When a drone's left wing is closed, its upper skin, 0.4 thick, comes down with this stiffening lining already in it. Millimetres: x forward from 2 ahead of the motor bases, y left, z up from the skins' parting.

- Skin, leading to trailing edge and greatest height: y 108, x -6 to -472, 37; y 330, x 14 to -448, 24; y 536 (leading edge) to 553 (trailing edge), x -146 to -483, 14. Bond 0.55 inside it. Beyond that slanting end the tip has foam of its own.
- The lower lining already fills the first 10 behind the leading edge, up to this skin.
- A 1 thick web closes the rear, at x -294 at y 108, swept aft 8.5 degrees.
- Hinge shanks, 3 across, reach 25 forward from 1 behind the web, at y 120, 222, 316, 344, 440 and 536.
- Spar: 14 across, x -180, z 0, to y 500. Between y 282 and 348 it has 0.2 of glue round it.
- Cable way: 24, x -100, to y 227. It and the shanks centre on z 0.
- A motor rib fills y 280 to 350 ahead of x -173.
- Lift on the wing: up to 68 N. 200 a year.

The job is to stop a large thin skin from buckling at almost no weight. Rigid bead foam, moulded to the skin's inner shape, does that with a lining 5 thick. Ribs at the root and near y 177, 420 and 500 reach down to the parting, where they meet the lower lining. A web 5 wide over the spar joins it to this skin.

The front edge stops 10.2 behind the leading edge, which leaves a glue gap to the foam already there. The window for the motor rib ends at the spar's front face. The foam therefore runs on over the spar and shuts the rib's open seat from above, though only with the foot of the web, 5 wide. That foot is hollowed to a circle of 14.4 there and 14.2 elsewhere; only the foam ribs take in the spar's whole upper half.

Spar, cable way and hinge shanks all have half-grooves open at the parting, so the wing closes in one downward move. Walls have 1 degree of draft for the mould.

CAD program (CadQuery, mm):

```python
"""Left upper core."""

import math
import cadquery as cq

SKIN = 0.4
EDGE = 0.7  # half the thickness of every trailing edge
BOND = 0.1  # glue line
SKIN_BOND = 0.15  # glue line on a formed skin's free side and rim
BONDED = SKIN + SKIN_BOND
DRAFT = math.tan(math.radians(3))
ROOT_Y, KINK_Y, TIP_Y = 108, 330, 547
TIP_SKEW = 0.05  # the tip's inner edge runs outboard toward the tail
SHOULDER_X = -63
HINGE_ROOT_X, HINGE_SWEEP = -294, 8.5
HINGE_GAP = 2
HINGE_YS, HINGE_D, HINGE_SHANK = (120, 222, 316, 344, 440, 536), 3, 25  # six pinned hinges, two of them beside the horn
WING_ROWS = {
    ROOT_Y: (-6, SHOULDER_X, -472, (31, 37, 35, 26, 16, 5.5)),
    KINK_Y: (14, -55, -448, (20, 24, 19.5, 12, 5.5, 2.4)),
    TIP_Y: (-146, -190, -483, (11, 14, 13.5, 11.5, 8, 4.5)),
}
SPAR_X = -180
SPAR_D = 14
SPAR_LENGTH = 1000
WEB_T = 1  # closes the elevon bay
LINER, CORE_Y, CORE_NOSE, CORE_RAIL, SPAR_WEB, HINGE_BOSS = 5, 114, 10, 5, 5, 11
CORE_RIBS = {CORE_Y + 2: 6, 177: 6, 420: 5, SPAR_LENGTH / 2: 8}  # y and thickness
CABLE_WAY_X, CABLE_WAY_D = -100, 24
CORE_DRAFT, CORE_PLAY = math.tan(math.radians(1)), 0.6
CORE_HEIGHT = 40
SEAM = 0.3
MOTOR_Y = 315
MOUNT_HALF = 33
RIB_WEB = 1.8
SADDLE_BOND = 0.2  # glue line under the spar
ESC_AT = (-72, 227)


def rod(d, x, y0, y1):
    """A rod along the span, on the parting."""
    return cq.Workplane("XZ", origin=(x, y0, 0)).circle(d / 2).extrude(y0 - y1)


def corners(x0, x1, y0, y1):
    return [(x0, y0), (x1, y0), (x1, y1), (x0, y1)]


def grown(points, by):
    """The polygon with every side moved out by so much."""
    ring = [cq.Vector(p[0], p[1], 0) for p in points]
    turn = math.copysign(1, sum(a.cross(b).z for a, b in zip(ring, ring[1:] + ring[:1])))
    normals = [(b - a).normalized().cross(cq.Vector(0, 0, turn)) for a, b in zip(ring, ring[1:] + ring[:1])]
    moved = [p + (m + n) * (by / (1 + m.dot(n))) for p, m, n in zip(ring, normals[-1:] + normals, normals)]
    return [(p.x, p.y) for p in moved]


def moulded(points, grow=False):
    """A prism from the parting that narrows (or, with grow, widens) by its draft."""
    far = grown(points, (1 if grow else -1) * CORE_DRAFT * CORE_HEIGHT)
    return (
        cq.Workplane("XY")
        .polyline(points).close()
        .workplane(offset=CORE_HEIGHT)
        .polyline(far).close()
        .loft(ruled=True)
    )


def hinge_x(y):
    """Where the wing's rear wall meets the chord plane."""
    return HINGE_ROOT_X - (y - ROOT_Y) * math.tan(math.radians(HINGE_SWEEP))


def station(y, lean=0, skew=0):
    """Gives the points of a half section at span y; a station that ends a moulding leans by its draft."""
    return lambda x, h: cq.Vector(x, y + lean * DRAFT * h + skew * (hinge_x(TIP_Y) - x), h)


def wing_station(y, inset):
    return {ROOT_Y: station(y - inset, -1), TIP_Y: station(y, 0, TIP_SKEW)}.get(y, station(y))


def bay_end(x):
    """The elevon bay's outer end."""
    return (x, station(TIP_Y, 0, TIP_SKEW)(x, 0).y)


def run(at, x0, x1, heights, slope0, slope1):
    """A smooth run from x0 aft to x1 through evenly spaced heights."""
    n = len(heights) - 1
    step = (x0 - x1) / n
    ways = [at(-step, slope * step) - at(0, 0) for slope in (slope0, slope1)]
    points = [at(x0 - k * step, h) for k, h in enumerate(heights)]
    return cq.Edge.makeSpline(points, tangents=ways, parameters=[float(k) for k in range(n + 1)], scale=False)


def leading(at, x0, h0, x1, h1, slope):
    """The round nose of a section, from the leading edge to a shoulder that rises aft by slope."""
    reach = 0.55 * (x0 - x1)
    return cq.Edge.makeBezier([at(x0, h0), at(x0, (h0 + h1) / 2), at(x1 + reach, h1 - slope * reach), at(x1, h1)])


def runs(at, row, inset, split_x, sweep=1):
    """The front, middle and rear runs of a half section."""
    front, shoulder, trailing, heights = row
    h = [max(v - inset, -inset / 4) for v in (*heights, EDGE)]
    step, last = (shoulder - split_x) / 4, (split_x - trailing - inset) / 2
    rise = 1.7 * (h[1] - h[0]) / step
    fall = ((h[4] - h[3]) / step * last + (h[5] - h[4]) / last * step) / (step + last)
    return [
        leading(at, front - inset * sweep, -inset / 2, shoulder, h[0], rise),
        run(at, shoulder, split_x, h[:5], rise, fall),
        run(at, split_x, trailing + inset, h[4:], fall, 0.8 * (h[6] - h[5]) / last),
    ]


def closed(at, edges, inset):
    """Shuts a half section by a drafted rear wall and the parting."""
    start, end, below = edges[0].startPoint(), edges[-1].endPoint(), -inset / 2
    foot = at(end.x - DRAFT * (end.z - below), below)
    return cq.Wire.assembleEdges([*edges, cq.Edge.makeLine(end, foot), cq.Edge.makeLine(foot, start)])


def wing_half(inset):
    """The room inside the left wing panel above the parting, with its elevon bay still shut."""
    sections = []
    for (y, row), sweep in zip(WING_ROWS.items(), (1, 1.1, 1.4)):
        at = wing_station(y, inset)
        sections.append(closed(at, runs(at, row, inset, hinge_x(y), sweep), inset))
    return cq.Solid.makeLoft(sections, True)


HINGE_PLACES = [cq.Location((hinge_x(y) - HINGE_GAP / 2, y, 0), (0, 0, 1), HINGE_SWEEP) for y in HINGE_YS]


def wing_nose(depth):
    """In plan, all that lies ahead of a line so far behind the leading edge."""
    edge = [(WING_ROWS[y][0], y) for y in (ROOT_Y, KINK_Y)] + [bay_end(WING_ROWS[TIP_Y][0])]
    return grown([*edge, (edge[-1][0], 570), (60, 570), (60, ROOT_Y)], depth)


def rear(x, y):
    """A point so far ahead of the elevon bay's web."""
    return (hinge_x(y) + WEB_T + BOND + x, y)


BAY_CORNER_X = hinge_x(TIP_Y)

# The outer form of the core
end = [(x, y - BOND) for x, y in map(bay_end, (BAY_CORNER_X + WEB_T + BOND, 30))]
core = (
    moulded([rear(0, CORE_Y), *end, (30, CORE_Y)])
    .intersect(wing_half(BONDED))
    .cut(moulded(wing_nose(CORE_NOSE + 2 * BOND), grow=True))
)

# What is hollowed out of it from the parting, between the spar web, the ribs and the hinge bosses
room = moulded(
    [rear(CORE_RAIL, CORE_Y + 2), rear(CORE_RAIL, 560), (30, 560), (30, CORE_Y + 2)]
).intersect(wing_half(BONDED + LINER))
room = room.cut(moulded(corners(SPAR_X - SPAR_WEB / 2, SPAR_X + SPAR_WEB / 2, CORE_Y, SPAR_LENGTH / 2), grow=True))
for y, t in CORE_RIBS.items():
    room = room.cut(moulded(corners(-400, 40, y - t / 2, y + t / 2), grow=True))
boss = moulded(corners(0, HINGE_SHANK + 4, -HINGE_BOSS / 2, HINGE_BOSS / 2), grow=True).val()
for place in HINGE_PLACES:
    room = room.cut(cq.Workplane(obj=boss.moved(place)))
for cell in room.solids().vals():
    core = core.cut(cq.Workplane(obj=cell))

# Grooves for the spar, the cables and the hinges
core = core.cut(rod(SPAR_D + 2 * BOND, SPAR_X, 0, SPAR_LENGTH / 2 + SEAM))
core = core.cut(rod(CABLE_WAY_D, CABLE_WAY_X, ROOT_Y, ESC_AT[1]))
shank = cq.Workplane("YZ").circle(HINGE_D / 2 + BOND).extrude(HINGE_SHANK + 1).val()
for place in HINGE_PLACES:
    core = core.cut(cq.Workplane(obj=shank.moved(place)))

# The opening that places the motor rib. The core runs on over the spar, and shuts the rib's saddle.
edge = MOUNT_HALF + SEAM + RIB_WEB
window = corners(SPAR_X + SPAR_D / 2, 40, MOTOR_Y - edge, MOTOR_Y + edge)
core = core.cut(moulded(grown(window, CORE_PLAY)))

# over the saddle the spar has the saddle's glue line
core = core.cut(rod(SPAR_D + 2 * SADDLE_BOND, SPAR_X, MOTOR_Y - MOUNT_HALF, MOTOR_Y + MOUNT_HALF))

result = core
```
